- Turns a lead screw's rotation into a pipette piston's straight travel, and works the tip ejector at the bottom of it.
- Datum: the piston's top face on the axis, piston at home; z up. Travel +20.5 to -6.5.
- Piston: M6 x 0.75 stud, 12 long, unscrewed for cleaning.
- Lead screw: steel, M4 x 0.75, lower end at z 38.7; it does not travel.
- Guide tube: bore 9.1 at its top, wider below; outside 14. Two opposite slots, 3 wide at their foot, stop rotation.
- Ejector keys in the slots: tops at z 45.8, to be met after 2.5 of downward travel.
- Upper stop: a fixed face at z 76.3, met after 20.5. A 5 diameter collar on the screw hangs 1.1 below it.
- Loads: 32 N push, 18 N pull, 14 mNm.
- 10,000 a year.

Acetal runs well on steel, so the nut can be part of the rod, and one moulding replaces a nut, a tube and a guide.

The nut thread is 8 mm long at the top, over ten turns, which keeps the flank pressure below 1 MPa at 32 N. Below it the rod is hollow, because at full height the screw reaches down to 18 mm above the piston. The hollow is 5.1 mm across at its lower end and narrows to 4.4 mm under the nut, which leaves 0.2 mm a side round the screw. The bottom 14 mm is threaded M6 for the stud.

Two lugs, 2.8 mm wide, run in the slots. Their undersides are at z 48.3, exactly 2.5 mm above the ejector keys. Their tops are at 55.8, which meets the upper stop after 20.5 mm. They stand 2 mm above the nut, so they stop the rod before the nut can touch the screw's collar.

The outside is 8.8 mm at the lugs and narrows towards both ends for release. The threads leave on unscrewing cores.

CAD program (build123d, mm):

```python
"""Rod."""

from math import radians, tan
from build123d import *

DRAFT = 0.6
SIDES = (-1, 1)
PISTON_Z = 167.2
SLIDE_Z = 206.5
BLOW_OUT = 2.5
PISTON_L = 6
STUD_D = 6
STUD_L = 12
LEAD_D = 4
ROD_D, ROD_L, NUT_L, LUG_W, LUG_H = 8.8, 53.8, 8, 2.8, 7.5
SLIDE_L = 12.5
ROD_Z = PISTON_Z + PISTON_L
LUG_Z = SLIDE_Z + SLIDE_L + BLOW_OUT - ROD_Z


def lean(length):
    return length * tan(radians(DRAFT))


def level(z):
    return Plane.XY.offset(z)


def revolved(*profile, mode=Mode.ADD):
    """Turns the profile of (radius, z) about z."""
    with BuildSketch(Plane.XZ) as section:
        Polygon(*profile, align=None)
    return revolve(section.sketch, Axis.Z, mode=mode)


def stand(solid, plane, places, length, mode):
    add([plane.location * Pos(*place) * Rot(180 * (length < 0), 0, 0) * solid for place in places], mode=mode)


def rib(plane, places, size, length, taper=DRAFT, mode=Mode.ADD):
    """Square ribs or slots that stand on the plane and narrow by taper."""
    (w, h), less = size, abs(length) * tan(radians(taper))
    stand(Rot(90, 0, 0) * Pos(-w / 2, 0, -h / 2) * Solid.make_wedge(w, abs(length), h, less, less, w - less, h - less), plane, places, length, mode)


r, nut = ROD_D / 2, ROD_L - NUT_L
with BuildPart() as rod:
    revolved((r - lean(LUG_Z), 0), (r, LUG_Z), (r - lean(ROD_L - LUG_Z), ROD_L), (LEAD_D / 2, ROD_L), (LEAD_D / 2, nut),
             (2.55 - lean(nut - STUD_L - 2), nut), (2.55, STUD_L + 2), (STUD_D / 2, STUD_L + 2), (STUD_D / 2, 0))
    rib(level(LUG_Z), [(0, s * 5) for s in SIDES], (LUG_W, 3.6), LUG_H)

result = rod.part
```
